The output axle of a small wheel gearbox needs support on the side away from the wheel. All distances are inboard from the gearbox's middle plane.

1. The axle is hardened steel, 2 mm in diameter, and ends at 13 mm. This part is fixed to it and turns with it at 200 rpm.
2. The case offers a bore of 5.7 mm from 8.2 to 10.0 mm, with a 0.3 mm lead-in at 8.2 mm.
3. A faster gear on the axle has its thrust face at 6.8 mm and needs a little end play.
4. With 30 N on the wheel, this side reacts with 27 N across the axle. No torque passes. In steady running the wheel carries its share of a 0.78 kg car and its 0.14 kg of cells on four wheels, about 2.3 N.
5. The part must not escape through the bore.
6. It is fitted by hand press, 20,000 times a year.

A 2 mm axle in a 5.7 mm bore needs a sleeve, and one that turns in a plastic case should be slippery, so this is moulded acetal. The journal is 5.6 mm across and tapers by 0.05 mm. Past its lead-in the case has 1.5 mm of bearing, where 27 N gives 27 / (5.6 × 1.5) = 3.2 MPa, light for a knock or a standing load. At 200 rpm the journal rubs at 0.059 m/s, and 3.2 × 0.059 = 0.19 MPa m/s would be too much for long running, as dry acetal stands about 0.1. The usual 2.3 N on the wheel gives a thirteenth of that, 0.015 MPa m/s.

Inside the case a 7.6 mm collar is too large for the bore, so the part can't pull through. Its outer face stops 0.15 mm short of the case, and its inner face at 6.9 mm leaves the fast gear 0.1 mm.

The axle presses into a 1.95 mm bore with a 0.3 mm lead-in and stops on a step at 13 mm, which sets the depth under a hand press. A 1.2 mm core continues to the tip, and the mould's two pins part at the step. Outside the case the end runs on to 18.5 mm with two flats, 3.7 mm apart.

CAD program (CadQuery, mm):

```python
"""Shaft end. The inboard journal of the output. It carries no torque, and its collar keeps it in the shell. z = 0 is the gearbox's middle plane, and inboard is -z."""

import cadquery as cq

PRESS = 0.05
LEAD = 0.3  # the chamfer at the bore's mouth and round the tip
WHEEL_X = 56.5
SOCKET_OUT = 2.2
BOX_HALF = 9.4
PIN_D = 2
AXLE_L = 26
SHAFT_CORE_D = 1.2
SHAFT_D, SHAFT_FLATS, SHAFT_TIP = 5.4, 3.7, 18.5  # TT wheel shaft
JOURNAL_D = 5.6
JOURNAL_TAPER = 0.05
COLLAR_D = 7.6
COLLAR_Z = 8.05
SHAFT_END_Z = -6.9
MOUNT_X = 32
MOUNT_T = 5
GEARBOX_X = MOUNT_X + MOUNT_T / 2 + BOX_HALF
FLATS_Z = WHEEL_X - SOCKET_OUT - GEARBOX_X


def turned(points):
    """A solid turned about z from (radius, z) points."""
    return cq.Workplane("XZ").polyline(points).close().revolve(360, (0, 0), (0, 1))


def flatted(d, flats, z0, length):
    """A round bar along z with two flats."""
    bar = cq.Workplane("XY", origin=(0, 0, z0)).circle(d / 2).extrude(length)
    slab = cq.Workplane("XY", origin=(0, 0, z0)).rect(2 * d, flats).extrude(length)
    return bar.intersect(slab)


shaft = flatted(SHAFT_D, SHAFT_FLATS, -SHAFT_TIP, SHAFT_TIP - FLATS_Z).faces("<Z").edges().chamfer(LEAD)

journal = turned([
    (0, SHAFT_END_Z),
    (COLLAR_D / 2, SHAFT_END_Z),
    (COLLAR_D / 2, -COLLAR_Z),
    (JOURNAL_D / 2, -COLLAR_Z),
    ((JOURNAL_D - JOURNAL_TAPER) / 2, -FLATS_Z),
    (0, -FLATS_Z),
])

pin_r = (PIN_D - PRESS) / 2
bore = turned([
    (0, SHAFT_END_Z),
    (pin_r + LEAD, SHAFT_END_Z),
    (pin_r, SHAFT_END_Z - LEAD),
    (pin_r, -AXLE_L / 2),
    (SHAFT_CORE_D / 2, -AXLE_L / 2),
    (SHAFT_CORE_D / 2, -SHAFT_TIP),
    (0, -SHAFT_TIP),
])

result = shaft.union(journal).cut(bore)
```
